- Keeps an actuator's ball nut from turning while it travels 300 mm inside an aluminium tube, and carries the magnet that trips the end switches.
- Datum: screw axis, y up; mm.
- Nut: four flats 28 apart, 35 long, between a 36 round head at the rear and the 30.2 rod end at the front.
- Track in the tube: 39 wide, from y = -24 to 18.5. Above it a 19 wide channel runs up to a switch board at y = 22. With the rod fully in, only the front 19 mm of the guide is in the tube.
- Magnet: disc 4 × 3, axis upright, at x = 5, top at y = 18.3, centre 2.2 ahead of the nut's head.
- Torque: 14.3 N m at rest, when the rod is held at 18,000 N; 1.5 N m moving 1,700 N.
- Front end meets a stop with 2,100 N if a switch fails.
- Greased, -40 to +85 °C, 20,000 a year.

Eight small feet do the work. Four bars, 3 mm thick, lie on the nut's four flats and cross at the corners, and their ends run in the track with 0.15 mm of play at the rear and 0.45 mm at the front. Under torque four ends touch at once, 15.5 mm off the axis: 14.3 / (4 × 0.0155) = 230 N each.

Acetal slides on the anodised track and moulds in one shot. The bars taper by 0.5° toward the front so that the part leaves its mould, which puts the widest end at the rear, farthest from the rod's front bearing.

At 34.8 mm long, the guide fits between the nut's head and the rod's end with 0.2 mm of play, so it needs no fastener. The magnet slips into a pocket that opens at the rear, and the nut's head shuts it in. The pocket's roof rises into the channel and stays 2 mm below the board.

The model, in CadQuery:

```python
"""Nut guide. Four bars lie on the ball nut's four flats, and their eight ends run in the tube's track."""

from math import radians, tan
import cadquery as cq

DRAFT = 0.5
TUBE_TOP = 21.5
TUBE_BOTTOM = -27
PORT_X = 24
TUBE_WALL = 3
PORT_BOSS = 4.5
TRACK_X, TRACK_TOP, TRACK_BOTTOM = PORT_X - PORT_BOSS, TUBE_TOP - TUBE_WALL, TUBE_BOTTOM + TUBE_WALL
NUT_FLATS = 28
COLLAR_L = 35
SHOE_W = 3
SHOE_PLAY = 0.15
END_PLAY = 0.2
MAGNET_D = 4
MAGNET_L = 3
MAGNET_X = 5
MAGNET_Y = 15.3


def pad(x0, x1, y0, y1, z0, z1, draft=DRAFT, r=1):
    """A round-cornered pad or pocket along Z, widening by draft toward z1."""
    width, height = abs(x1 - x0), y1 - y0
    x, y = (x0 + x1) / 2, (y0 + y1) / 2
    grow = abs(z1 - z0) * tan(radians(draft))
    start = cq.Sketch().rect(width, height).vertices().fillet(r)
    end = cq.Sketch().rect(width + 2 * grow, height + 2 * grow).vertices().fillet(max(r + grow, 0.3))
    return (
        cq.Workplane("XY")
        .placeSketch(start.moved(cq.Location((x, y, z0))), end.moved(cq.Location((x, y, z1))))
        .loft(ruled=True)
    )


length, bar = COLLAR_L - END_PLAY, (NUT_FLATS + 0.1 + SHOE_W) / 2
guide = cq.Workplane("XY")  # its rear face lies on z = 0; it is widest there, farthest from the rod's front bearing
for s in (bar, -bar):
    guide = guide.union(
        pad(s - SHOE_W / 2, s + SHOE_W / 2, TRACK_BOTTOM + SHOE_PLAY, TRACK_TOP - SHOE_PLAY, 0, -length, -DRAFT, 0.7)
    ).union(
        pad(SHOE_PLAY - TRACK_X, TRACK_X - SHOE_PLAY, s - SHOE_W / 2, s + SHOE_W / 2, 0, -length, -DRAFT, 0.7)
    )
x, top = MAGNET_D / 2 + 0.1, MAGNET_Y + MAGNET_L + 0.15
guide = guide.union(pad(MAGNET_X - x - 1.4, MAGNET_X + x + 1.4, bar, top + 1.4, 0, -MAGNET_D - 2, -1))
guide = guide.cut(
    pad(MAGNET_X - x, MAGNET_X + x, MAGNET_Y, top, -MAGNET_D - 0.1, 0, 0.7, 0.3)
)  # the nut's head shuts the magnet in

result = guide
```
